- A bumper across the output end of an inspection machine. It keeps trolleys off the controls at the end of a tray lane.
- Coordinates in mm from the machine's front left corner: x toward the output end, y rearward, z up.
- Two steel arms carry it. They are plates 6 thick, at y 125 to 131 and y 640 to 646, each with a round eye of 30.4 at x 2,243, z 838.
- The lane's end, with a switch on it, reaches x 2,253 between y 152 and 368, just above the bar. Tray tables run out beside it, roughly from y -50 to 620.
- A trolley may push with 500 N along x, anywhere on its length, ends included.
- People touch it daily and wipe it with solvent.
- Yearly need: 60.

The eyes fix the outside at 30 mm, which puts the bar's face at x 2,258, 5 mm beyond the switch. A flat-fronted trolley therefore stops before it reaches the switch.

I saw it from 304 tube with a 2 mm wall, 835 mm long, from y -35 to 800. Stainless steel needs no coating that trolleys would chip and solvent would lift. Stock tube needs no work but the cut.

The length leaves overhangs of 160 and 154 mm beyond the arms. The worst push is at the front end: 500 x 160 = 80 N m. The section modulus is π (30⁴ - 26⁴) / (32 x 30) = 1,155 mm³, so the stress is 69 MPa. Between the arms it is 500 x 509 / 4 = 64 N m and 55 MPa. Both are far below the 200 MPa at which 304 yields.

The bar slides through both eyes and is welded there. The open ends take push-in plugs.

The part in OpenSCAD (millimetres):

```openscad
// Guard bar, drawn upright: its axis is z, and its front end is at z 0. In the machine it lies along y, with that end at x 2243, y -35, z 838.

$fn = 96;

BAR_Y = [-35, 800];
BAR_D = 30;
eps = 0.01;

length = BAR_Y[1] - BAR_Y[0];

difference() {
    cylinder(d = BAR_D, h = length);
    translate([0, 0, -eps])
        cylinder(d = BAR_D - 4, h = length + 2 * eps);
}
```
